A lift-and-turn latch on a cabinet door needs the arm that swings through 90 degrees and hooks behind a fixed bolt. The latch's barrel ends in an 18 mm face with an 8 mm square stub, 2.3 mm long, and an M5 thread in its middle; the bolt's 6 mm round shank lies square to the barrel, bare from 32 to 44.8 mm from the turning axis, where a nut begins, and its side away from the door is 6.5 mm further in than the barrel's face. A hand pulling at the shut door loads the arm with 30 N, wood dust settles on everything, and 1,500 arms are wanted each year.

The arm has to start on the barrel's face and end behind the bolt, 6.5 mm further in, so it is a flat strip with a crank of that height. I cut it by laser from 2.5 mm DC01, bend it twice, and zinc plate it.

An 8.1 mm square hole takes the turning force from the stub. The sheet is 0.2 mm thicker than the stub is long, so a screw and washer clamp the arm itself and it can't rattle.

It reaches 43 mm from the axis: 11 mm of it lies behind the shank, and 1.8 mm is left to the nut. The arm is 18 mm wide and narrows to 14 mm at its tip. The weakest place is beside the square hole, with 9.9 mm of metal. Even if the sheet alone carried the full lever there, 30 × 37.5 / (9.9 × 2.5² / 6) = 109 MPa, below the 140 MPa at which DC01 may yield.

CAD program (OpenSCAD, mm):

```openscad
// Latch catch. Cranked away from the door; its tip rides up behind the round shank of the strike bolt.
// It turns about the z axis; the barrel's face lies at z = CATCH_T, and the door is toward +z.

$fn = 96;
eps = 0.01;

CATCH_T = 2.5;
CATCH_W = 18;
CATCH_TIP_W = 14;
CATCH_REACH = 43;
CATCH_BENDS = [14, 28];  // from its axis
CATCH_CRANK = 6.5;
CATCH_HOLE = 8.1;  // square

first = CATCH_BENDS[0];
second = CATCH_BENDS[1];
half = CATCH_W / 2;
tip = CATCH_TIP_W / 2;

function unit(v) = v / norm(v);

// The arc of radius r that rounds corner p between its neighbours a and b.
function arc(a, p, b, r) =
    let (
        u = unit(a - p),
        v = unit(b - p),
        h = acos(u * v) / 2,
        centre = p + unit(u + v) * r / sin(h),
        start = p + u * r / tan(h) - centre,
        from = atan2(start.y, start.x),
        sweep = sign(v.x * u.y - v.y * u.x) * (180 - 2 * h),
        steps = ceil($fn * abs(sweep) / 360)
    )
    [for (k = [0 : steps])
        let (angle = from + sweep * k / steps)
        centre + r * [cos(angle), sin(angle)]];

// A polygon; a third number rounds that corner.
module outline(points) {
    count = len(points);
    flat = [for (p = points) [p[0], p[1]]];
    polygon([for (k = [0 : count - 1])
        each len(points[k]) > 2
            ? arc(flat[(k + count - 1) % count], flat[k], flat[(k + 1) % count], points[k][2])
            : [flat[k]]]);
}

// The section of the bent sheet, with concentric bends.
module folded() {
    shift = CATCH_T * tan(atan2(CATCH_CRANK, second - first) / 2);
    outline([
        [-CATCH_REACH - eps, -CATCH_CRANK],
        [-second, -CATCH_CRANK, 2 * CATCH_T],
        [-first, 0, CATCH_T],
        [0, 0],
        [0, CATCH_T],
        [-first - shift, CATCH_T, 2 * CATCH_T],
        [-second - shift, CATCH_T - CATCH_CRANK, CATCH_T],
        [-CATCH_REACH - eps, CATCH_T - CATCH_CRANK]
    ]);
}

module plan() {
    outline([
        [0, half],
        [-second - 2, half],
        [-CATCH_REACH, tip, 2],
        [-CATCH_REACH, -tip, 2],
        [-second - 2, -half],
        [0, -half]
    ]);
}

module catch() {
    difference() {
        union() {
            intersection() {
                rotate([90, 0, 0])
                    linear_extrude(CATCH_W + 2 * eps, center = true)
                        folded();
                linear_extrude(4 * CATCH_CRANK, center = true)
                    plan();
            }
            cylinder(d = CATCH_W, h = CATCH_T);
        }
        translate([-CATCH_HOLE / 2, -CATCH_HOLE / 2, -eps])
            cube([CATCH_HOLE, CATCH_HOLE, CATCH_T + 2 * eps]);
    }
}

catch();
```
